A micro servo turns the head of a classroom robot, and this part holds it upright over the deck. With the middle of the servo's case as datum, the case is 22.6 x 12 mm. Its ears span 32.4 mm along the case and rest on this part's upper face, with 2.0 mm holes at ±14 mm for 2.6 mm tapping screws from below. The lead comes out of one end of the case, below the ears, and has to go through with it. Four M3-tapped pillars stand at ±9 mm along the case and ±12.8 mm across. A circuit board begins 20 mm behind the datum. Stalled, the servo twists with 0.18 N m. We build 3,000 robots a year, for dry indoor use.

Everything lies in one plane, so this is a flat plate: blue acrylic, 2.5 mm, cut by laser and needing no paint. It measures 35 × 33 mm, which ends 2.5 mm short of the circuit board.

The window is 23 × 12.4 mm, 0.2 mm clear of the case on each side. A notch 1.4 mm deep and 5 mm wide lets the lead through. I cut one at both ends, so the plate fits either way round.

Separate screw holes would cut into these notches and leave sharp points. I join them into one slot, 2.9 mm wide with its end centres 28 mm apart, and the screws sit in its ends. Stall torque puts 180 / 28 = 6.4 N on each screw, about 1 MPa of bearing on 2.6 × 2.5 mm. Outside each screw 2 mm of acrylic remains.

The part in build123d (millimetres):

```python
"""Servo plate."""

from build123d import *

M3_CLEAR = 3.4
ACRYLIC_T = 2.5
SERVO_BODY = (22.6, 12)
SERVO_SCREW_PITCH = 28
SERVO_SCREW_CLEAR = 2.9
SERVO_PLAY, LEAD_NOTCH = 0.2, (1.4, 5)  # the notch passes the lead beside the case
SERVO_PLATE, SERVO_PLATE_R, SERVO_PILLAR_PITCH = (35, 33), 4.5, (18, 25.6)

with BuildPart() as plate:
    with BuildSketch():
        RectangleRounded(*SERVO_PLATE, SERVO_PLATE_R)
        Rectangle(SERVO_BODY[0] + 2 * SERVO_PLAY, SERVO_BODY[1] + 2 * SERVO_PLAY, mode=Mode.SUBTRACT)  # SG90 window
        RectangleRounded(SERVO_BODY[0] + 2 * (SERVO_PLAY + LEAD_NOTCH[0]), LEAD_NOTCH[1], 0.6, mode=Mode.SUBTRACT)  # at both ends: the plate goes on either way
        SlotCenterToCenter(SERVO_SCREW_PITCH, SERVO_SCREW_CLEAR, mode=Mode.SUBTRACT)
        with GridLocations(*SERVO_PILLAR_PITCH, 2, 2):
            Circle(M3_CLEAR / 2, mode=Mode.SUBTRACT)
    extrude(amount=ACRYLIC_T)

result = plate.part
```
